- Finishes the very tip of a drone's nose and lets in a little cooling air. A fan further back draws most of its air in elsewhere.
- Datum: the flat front end of the nose, at its centre.
- The nose is two bonded half shells. Their end is a circle 14 mm across.
- The opening inside that circle is about 9.8 wide. It reaches 3.9 above the centre and 4.7 below.
- Air pressure at 25 m/s is under 0.1 N on the whole part; knocks in handling matter more.
- Rain, dust and sun.
- One per aircraft, 300 a year.

Almost no load acts here, so the part is shaped for looks, bonding and a small airway. It is a rounded disc 14 mm across, flush with the nose's end and 3 mm deep at the middle. Its flat back covers the joint between the half shells, and the ring outside the opening is its gluing face, at least 2 mm wide.

A short collar 6.6 mm across reaches 3 mm into the opening. It clears the upper edge by 0.6 mm, so it only finds the hole. The cap is centred by eye on the nose's outline before the glue sets.

The inlet through the middle is 4.4 mm, about 15 mm². That is enough for a trickle of air and keeps out larger debris, but not rain.

PA12 from the powder bed, painted with the nose, needs no tool. Many fit in one build.

CAD program (CadQuery, mm):

```python
"""Nose cap. A small inlet; the fan draws most of the cooling air in round the camera."""

import cadquery as cq

BOND = 0.1  # glue line
POD_ROWS = [(0, -5, 9, 7, 2, 2), (5, -11, 18, 12, 2, 2), (18, -20, 29, 21, 2.1, 3), (48, -32, 45, 33, 2.2, 4), (110, -47, 68, 47, 2.3, 8),
            (180, -60, 89, 57, 2.4, 13), (230, -64, 103, 61, 2.5, 17), (275, -66, 122, 62, 2.5, 21), (325, -66, 133, 63, 2.6, 24), (385, -64, 135, 63, 2.6, 25),
            (440, -61, 125, 62, 2.6, 25), (472, -58, 108, 61, 2.6, 24), (500, -55, 92, 59, 2.6, 22), (560, -49, 81, 55, 2.5, 17), (640, -40, 65, 47, 2.3, 10),
            (720, -34, 51, 38, 2.2, 6), (790, -32, 42, 32, 2.1, 4), (848, -31, 36, 29, 2, 2)]

radius = POD_ROWS[0][3]
result = (
    cq.Workplane("XZ")
    .moveTo(2.2, 3)
    .lineTo(2.2, -3)
    .lineTo(3.3, -3)
    .lineTo(3.3, BOND)
    .lineTo(radius, BOND)
    .threePointArc((5, 1.9), (2.2, 3))
    .close()
    .revolve(360, (0, 0, 0), (0, 1, 0))
)
```
